Two cable trunks climb the test wall of a large moving figure. Design the piece that holds a trunk at one wall socket. The socket takes an M36 bolt with a head 55 mm across flats.

The trunk runs vertically: three conduits of 80, 80 and 54 mm, in a row that stands out from the wall. A bought block clamp grips them. It is 270 mm long, 50 mm wide and 105 mm high, with two M10 screws 250 mm apart that pass right through it. The clamp's middle must lie 195 mm from the wall's face, and its long side points away from the wall.

One piece carries up to 2 m of trunk at about 15 kg/m, so 300 N downwards. It stands indoors. We need 22 this year.

One bolt in the wall and a clamp standing square to it call for an angle. It is laser-cut from 12 mm S355 and bent once, 80 mm wide, with a foot of 130 mm and a leg of 340 mm.

The leg's outer face is 85 mm from the bolt's axis. The inner bend radius of 26 mm begins 47 mm from that axis, and the bolt head's corners reach 32 mm, so the head sits flat with 15 mm to spare. The bolt hole is 39 mm.

Two M10 threads in the leg, 70 and 320 mm from the wall, put the clamp's middle at 195 mm. The leg ends 10 mm beyond the clamp.

The load hardly matters: 300 N × 0.195 m on a section 12 mm thick and 80 mm deep is 5 MPa. The thickness serves the M10 threads, which get 12 mm of engagement without nuts.

CAD program (CadQuery, mm):

```python
"""Wall cleat. The wall's face is z = 0 and the bolt's axis is z; the trunk, upright on the wall, runs along y."""

import cadquery as cq

CLEARANCE = {4: 4.5, 6: 6.6, 8: 9, 10: 11, 12: 13.5, 16: 17.5, 20: 22, 24: 26, 36: 39}  # ISO 273
ANCHOR = 36
TRUNK_FOOT_PITCH, TRUNK_FOOT_M = 250, 10  # the trunk clamp foot's two screws
CLEAT_PATH, CLEAT_T, CLEAT_R = [(-45, 0), (85, 0), (85, 340)], 12, 26  # one face as a path, the thickness to its left, the inner radius
CLEAT_W = 80
CLEAT_CLAMP = 195

start = CLEAT_PATH[0][0]
x, reach_ = CLEAT_PATH[-1]
bend = CLEAT_R + CLEAT_T  # the outer radius

part = (
    cq.Workplane("XZ")
    .moveTo(start, 0)
    .lineTo(x - bend, 0)
    .threePointArc((x - bend + bend * 0.5**0.5, bend - bend * 0.5**0.5), (x, bend))
    .lineTo(x, reach_)
    .lineTo(x - CLEAT_T, reach_)
    .lineTo(x - CLEAT_T, bend)
    .threePointArc((x - bend + CLEAT_R * 0.5**0.5, bend - CLEAT_R * 0.5**0.5), (x - bend, CLEAT_T))
    .lineTo(start, CLEAT_T)
    .close()
    .extrude(CLEAT_W / 2, both=True)
)
part = part.faces("<Z").workplane(origin=(0, 0, 0)).hole(CLEARANCE[ANCHOR])
part = (
    part.faces(">X")
    .workplane(origin=(x, 0, CLEAT_CLAMP))
    .pushPoints([(0, side * TRUNK_FOOT_PITCH / 2) for side in (-1, 1)])
    .hole(TRUNK_FOOT_M)
)

result = part
```
